Above each pole of a 50 kA circuit breaker, 17 plates split and cool the arc. There are three poles and 3,000 breakers a year, so we need 153,000 plates; tooling must pay back in two years.

The plates stand in a fan, 1.35° apart, about a centre 140 mm below their lower edges. Heights below start at that edge.
- **Carriers:** two insulating cheeks, 2 mm thick, with inner faces 51.6 mm apart. For each plate, each cheek has two slots 2.15 mm wide, from 14 to 22 mm and from 32 to 40 mm. The plates must also hold the cheeks together.
- **Chamber:** 57.2 mm wide at its narrowest.
- **Above:** a perforated baffle at 46.5 mm.
- **Below:** two arcing fingers, 16.6 mm over both, swing past at least 5 mm under the plates and draw the arc.

Expect hot gas, pressure and molten metal at every fault.

Steel is chosen because it is magnetic: the arc's own field pulls it up into the plates, where it is cut into short arcs and cooled. DC01 strip blanks easily. A die of about €12,000 spread over two years' 306,000 plates adds 4 cents to each. The plates are zinc plated.

- **Notch:** 38 mm wide at the lower edge, wider than the fingers' 16.6 mm, narrowing to about 4 mm at 18 mm and closing at 24 mm. Steel on both sides draws the arc steadily upward.
- **Thickness, 2 mm:** at the lower edge the pitch is 140 × 0.0236 = 3.3 mm, which leaves gaps of 1.3 mm. They widen to 2.3 mm at the top, 44 mm up, so gas can escape.
- **Tabs:** two a side, 7.8 mm long. They pass through the cheeks, and their ends are staked 0.4 mm over both ends of each slot, so no screws are needed. Over the staked ends the plate measures 56.4 mm and still enters the chamber. Tabs exactly as long as their slots would have no play, and the zinc adds to them, so the 34 tabs wouldn't all enter a cheek freely. These are 0.2 mm shorter, from 14.1 to 21.9 mm and from 32.1 to 39.9 mm. They are blanked straight, about 0.5 mm longer than the cheek is thick, which gives the metal for staking.

The model, in OpenSCAD:

```openscad
// Arc plate, drawn as staked in its cheeks; the die blanks its tabs straight.

$fn = 96;

SIDES = [-1, 1];
ARC_T = 2;
ARC_R = [140, 184];
ARC_HALF = 25.8;
ARC_TABS = [[14, 22], [32, 40]];  // the cheeks' slots for them
TAB_PLAY = 0.1;  // at each end of a slot
CHEEK_T = 2;
ARC_STAKE = 0.4;  // the tabs' ends are spread so far over the cheeks

height = ARC_R[1] - ARC_R[0];

// A polygon with its corners rounded by r.
module outline(points, r) {
    offset(r = -r) offset(delta = r)
        offset(r = r) offset(delta = -r)
            polygon(points);
}

module splitter(tab) {
    outline([
        [-ARC_HALF, 0], [-19, 0], [-2, 18], [0, 27], [2, 18], [19, 0],
        [ARC_HALF, 0], [ARC_HALF, height], [-ARC_HALF, height]
    ], 0.8);
    for (t = ARC_TABS, s = SIDES)
        translate([s * ARC_HALF, (t[0] + t[1]) / 2])
            square([2 * tab, t[1] - t[0] - 2 * TAB_PLAY], center = true);
}

linear_extrude(ARC_T) {
    // the tabs run on through their spread ends
    splitter(CHEEK_T + ARC_STAKE);
    for (t = ARC_TABS, s = SIDES)
        translate([s * (ARC_HALF + CHEEK_T + ARC_STAKE / 2), (t[0] + t[1]) / 2])
            square([ARC_STAKE, t[1] - t[0] + 2 * ARC_STAKE], center = true);
}
```
